- One person pushes, pulls and steers a 160 kg medical cart by this handle.
- Datum: midway between its two seats, which lie 290 mm apart across the cart on a flat steel bar. The bar's normal leans 19° to the rear from vertical. Each seat has a 9 mm hole, reached from below.
- About 18 mm above the seats, the legs pass through 23.5 mm holes in a plastic cover.
- A monitor mast swings past in front. From 57 mm above the datum upward, it reaches 21.5 mm behind the datum on the centre line. Fingers round the handle need 25 mm to it.
- Load: 300 N on the grip, in any direction.
- Bare hands, gloves, daily disinfectant.
- 60 a year.

One bent tube gives grip and legs without a joint where the hand goes. It is 6063 aluminium, 22.225 mm across with a 2 mm wall: a full grip that still passes the 23.5 mm cover holes. It is bent soft and aged to T6 afterwards. The open 18.2 mm bores can take threaded plugs for screws from below.

The legs rise 121 mm along their lean, which leaves more than 70 mm for the hand above the cover. The corners have a 45 mm centre-line radius, about two diameters.

A straight cross bar would pass the mast with only 7 mm to spare. The bar therefore bows to the rear, on a 300 mm radius, by about 20 mm at its middle. That makes the gap 25.6 mm.

At worst one leg takes all 300 N at 121 mm. Over a section modulus of 590 mm³, that is 61 MPa at the seat. 6063-T6 yields at about 170 MPa, 2.8 times as much. A weld made after ageing would leave only about 65 MPa beside it, so plugs that are welded in must go in before the tube is aged.

The part in CadQuery (millimetres):

```python
"""Handle. The origin is the datum between the seats. z runs up the legs, which lean 19° to the rear from vertical, and x to the rear and down."""

import math
import cadquery as cq

HANDLE_D = 22.225
HANDLE_WALL = 2
HANDLE_HALF = 145
HANDLE_R = 45
HANDLE_H = 121
HANDLE_BOW, HANDLE_BOW_R = 24, 300  # the cross bar bows back, and leaves the fingers 25 from the turning mast
HANDLE_LEGS = [(0, -HANDLE_HALF), (0, HANDLE_HALF)]

way = [cq.Vector(*p) for p in ((0, -HANDLE_HALF, 0), (0, -HANDLE_HALF, HANDLE_H), (HANDLE_BOW, 0, HANDLE_H), (0, HANDLE_HALF, HANDLE_H), (0, HANDLE_HALF, 0))]
path = []
end = way[0]
for a, b, c, r in zip(way, way[1:], way[2:], (HANDLE_R, HANDLE_BOW_R, HANDLE_R)):
    before, after = (b - a).normalized(), (c - b).normalized()
    back = r * math.tan(before.getAngle(after) / 2)
    start = b - before * back
    path.append(cq.Edge.makeLine(end, start))
    end = b + after * back
    path.append(cq.Edge.makeTangentArc(start, before, end))
path.append(cq.Edge.makeLine(end, way[-1]))

handle = (
    cq.Workplane("XY")
    .moveTo(*HANDLE_LEGS[0])
    .circle(HANDLE_D / 2)
    .circle(HANDLE_D / 2 - HANDLE_WALL)
    .sweep(cq.Wire.assembleEdges(path))
)

result = handle
```
